Three equal panels side by side cover the battery opening in a rail cart's deck, 990 mm across by 670 mm along with corners rounded to 8 mm; this is one of them, 60 a year, and one person must be able to lift it out, so 20 kg is the limit. It lies flush with the top of the 10 mm deck on a ledge 55 mm wide at each end of the opening, with M10 threads in both ledges 310 mm from the opening's middle and at x = 0 and ±329 mm, and it carries a person of up to 150 kg. A recessed grip with a mouth of 126 × 76 mm is welded under its centre, and gas from the lead-acid batteries below must be able to escape. These are four sealed 12 V blocks of 200 Ah; just above their tops, six 50 mm cable holes stand open in the beam under one ledge and five in the beam under the other.

Flush on a ledge level with the deck's underside means deck thickness, so the panel is 10 mm S235, laser-cut. It spans 560 mm between the ledges. A 1.5 kN load in the middle gives 210 N m, and beside the grip's mouth 201 mm of width remains, so the stress there is 63 MPa.

At 327 × 666 mm it weighs 16.3 kg, and about 17 kg with its grip. The size leaves 2 mm between panels and at the ends, and 2.5 mm at the outer sides. The slits at the ends lie over the ledges and vent nothing, but those along the panels' long sides leave 50 cm² open between the ledges. That alone is too little: at the end of a charge the 24 sealed cells gas with about 1.5 A per 100 Ah, or 3 A, and need 0.05 × 24 × 3 = 3.6 m³ of air an hour, which takes 28 × 3.6 = 101 cm² each for inlet and outlet. The beams' cable holes make up the rest: air enters by the six at one end, 118 cm², and leaves by the five at the other and the slits, 149 cm². So no separate louvres are needed, as long as those holes stay open.

Two M10 countersunk screws hold it, one at each end on the centre line, and their heads lie flush so nobody trips. The centre is cut out to the grip's mouth, and the corners are rounded to 6 mm to suit a rounded opening.

CAD program (CadQuery, mm):

```python
"""Hatch. One of three panels; the gaps between them vent the battery."""

import cadquery as cq

M10_HOLE = 11
DECK_T = 10
HATCH_L = 670
HATCH_R = 8
HATCH_GAP = 2
HATCH_PITCH, HATCH_GRIP = 329, (130, 80, 26, 2)  # three panels of 17 kg, each with a closed grip: length, width, depth, sheet
HATCH_SCREW_Y, M10_SINK = 310, 22.4  # ISO 10642


def pair(distance):
    return (-distance / 2, distance / 2)


HATCH_SCREWS = [(0, y) for y in pair(2 * HATCH_SCREW_Y)]

length, w, _, t = HATCH_GRIP
grip = (
    cq.Workplane("XY")
    .rect(length - 2 * t, w - 2 * t)
    .extrude(DECK_T)
    .edges("|Z")
    .fillet(12)
)
hatch = (
    cq.Workplane("XY")
    .rect(HATCH_PITCH - HATCH_GAP, HATCH_L - 2 * HATCH_GAP)
    .extrude(DECK_T)
    .edges("|Z")
    .fillet(HATCH_R - HATCH_GAP)
    .cut(grip)
    .faces(">Z")
    .workplane(origin=(0, 0, DECK_T))
    .pushPoints(HATCH_SCREWS)
    .cskHole(M10_HOLE, M10_SINK, 90)
)

result = hatch
```
